This is the connection side of a 380 V power source. Datum: middle of the case's rear lower edge; y sideways, z up. The case is 236 mm wide and 353 mm high, and its 1.2 mm side walls lie outside your part. Each is held to it by one ST4.2 tapping screw, 29 mm in from the rear face: at z = 274 on the -y side and z = 170 on the +y side.

Inside, a 120 mm fan centred at (-36, 95) draws air in, with M4 screws 105 mm apart. A breaker at (-58, 294) shows a 54 x 62 mm front and has screws 35 mm to each side. M20 necks pass at (77, 199) and (77, 268) for air, (10, 268) for mains and (-5, 200) for the pump's socket, whose plug gets twisted; its neck has a 4 mm key. An inner wall screws on at y = 53, z = 60 and 310.

The floor tray has flanges 30 mm high and takes screws at (±100, 19). The roof's lip hangs down to z = 330 on the +y side. Cables get pulled. Keep out 12.5 mm probes and dripping water. We make 3,000 a year.

One sheet of 1.2 mm steel, laser-cut, folded and powder coated, carries every connection. A moulded panel would need a tool and a separate earth path; here an earth stud on the sheet does it.

Two side flanges, 40 mm deep, stiffen the sheet against pulled cables and take the side walls' screws. They run from z = 31 to 328, so they clear both the floor's flange and the roof's lip. The face itself reaches down over the tray, and its screws go in there.

The fan breathes through 26 slots, 44 x 5 mm, in two columns. They open about 5,600 mm². At 5 mm high they stop the probe, and as they lie in an upright face, drops fall past them.

The breaker's window has 0.5 mm to spare on each side. The necks get 20.4 mm holes, and the pump socket's hole has a notch for its key, so that twisting the plug can't turn the socket.

The model, in FreeCAD:

```python
"""Rear panel."""

import FreeCAD as App
import Part
from FreeCAD import Vector
import math

SIDES = (-1, 1)
SHEET = 1.2
SHEET_R = 1.5
CASE_W = 236
CASE_H = 353
BASE_T, BASE_H, HALF = 2, 30, CASE_W / 2 - SHEET
COVER_SCREWS, PANEL_SCREWS = [(29, 274), (238, 16), (450, 140)], [(y, 19) for y in (-100, 100)]
FLANGE_TOP = CASE_H - 25
GUARD_Y = 42
SIDE_SCREWS = {"rear": [(29, 170)]}
SINK = Vector(192, -36, BASE_T + 2)
FAN_AT = (SINK.y, 95)
FAN_SCREW = 105
BREAKER_AT, BREAKER, BREAKER_SCREW = (-58, 294), (54, 62), 35
AIR_AT = (77, 199)
SHOP_AIR_AT = (77, 268)
MAINS_AT = (10, 268)
MOTOR_AT = (-5, 200)
SOCKET_KEY = (25, 4)

FAN_SCREWS = [(FAN_AT[0] + a * FAN_SCREW / 2, FAN_AT[1] + b * FAN_SCREW / 2) for a in SIDES for b in SIDES]
BREAKER_SCREWS = [(BREAKER_AT[0] + s * BREAKER_SCREW, BREAKER_AT[1]) for s in SIDES]
GUARD_SCREWS = [(GUARD_Y + 11, z) for z in (60, 310)]
BONDS = {"Rear panel": (-85, 205)}  # earth studs
PILOT = 3.3
CLEAR = 4.6
LARGE_HOLE = 20.4


def punch(places, d):
    return [Part.makeCylinder(d / 2, 8, Vector(-4, y, z), Vector(1, 0, 0)) for y, z in places]


def keyed_holes(places):
    """For sockets that are twisted in use: a notch takes the key on the neck."""
    notch = SOCKET_KEY[0] / 2 + 0.3
    h = (SOCKET_KEY[1] + 0.3) / 2
    r = LARGE_HOLE / 2
    neck = math.sqrt(r**2 - h**2)
    holes = []
    for y, z in places:
        start, end = Vector(-4, y - neck, z - h), Vector(-4, y - neck, z + h)
        arc = Part.Arc(start, Vector(-4, y + r, z), end).toShape()
        key = Part.makePolygon([end, Vector(-4, y - notch, z + h), Vector(-4, y - notch, z - h), start])
        holes.append(Part.Face(Part.Wire([arc] + key.Edges)).extrude(Vector(8, 0, 0)))
    return holes


def side_holes(side, points, d=PILOT):
    return [Part.makeCylinder(d / 2, 8, Vector(x, side * HALF - 4, z), Vector(0, 1, 0)) for x, z in points]


def rounded_box(x, z, depth, half, length, r):
    box = Part.makeBox(depth, 2 * half, length, Vector(x, -half, z))
    corners = [e for e in box.Edges if e.BoundBox.XMax < x + 0.01 and e.BoundBox.YLength < 0.01]
    return box.makeFillet(r, corners)


def side_flanges(z, depth, length):
    outer = rounded_box(0, z, depth, HALF, length, SHEET_R + SHEET)
    inner = rounded_box(SHEET, z - 1, depth, HALF - SHEET, length + 2, SHEET_R)
    return outer.cut(inner)


def slot(y, z, length, width):
    x = -(SHEET + 1)
    r = width / 2
    a = length / 2 - r
    p1, p2 = Vector(x, y - a, z - r), Vector(x, y + a, z - r)
    p3, p4 = Vector(x, y + a, z + r), Vector(x, y - a, z + r)
    edges = [
        Part.LineSegment(p1, p2).toShape(),
        Part.Arc(p2, Vector(x, y + length / 2, z), p3).toShape(),
        Part.LineSegment(p3, p4).toShape(),
        Part.Arc(p4, Vector(x, y - length / 2, z), p1).toShape(),
    ]
    return Part.Face(Part.Wire(edges)).extrude(Vector(2 * (SHEET + 1), 0, 0))


def vents(place, length, rows, columns):
    return [
        slot(
            place[0] + (column - (columns - 1) / 2) * (length + 5),
            place[1] + (row - (rows - 1) / 2) * 8,
            length,
            5,
        )
        for column in range(columns)
        for row in range(rows)
    ]


top = CASE_H - SHEET - 0.5
breaker = Part.makeBox(
    8,
    BREAKER[0] + 1,
    BREAKER[1] + 1,
    Vector(-4, BREAKER_AT[0] - (BREAKER[0] + 1) / 2, BREAKER_AT[1] - (BREAKER[1] + 1) / 2),
)

flat = HALF - SHEET - SHEET_R
panel = Part.makeBox(SHEET, 2 * flat, top - 2, Vector(0, -flat, 2))
panel = panel.fuse(side_flanges(BASE_H + 1, 40, FLANGE_TOP - BASE_H - 1)).removeSplitter()

openings = (
    vents(FAN_AT, 44, 13, 2)
    + [breaker]
    + punch(PANEL_SCREWS + FAN_SCREWS + BREAKER_SCREWS + GUARD_SCREWS, CLEAR)
    + punch([AIR_AT, SHOP_AIR_AT, MAINS_AT], LARGE_HOLE)
    + keyed_holes([MOTOR_AT])
    + side_holes(-1, COVER_SCREWS[:1])
    + side_holes(1, SIDE_SCREWS["rear"])
    + punch([BONDS["Rear panel"]], 4)
)
result = panel.cut(openings).removeSplitter()
Part.show(result)
```
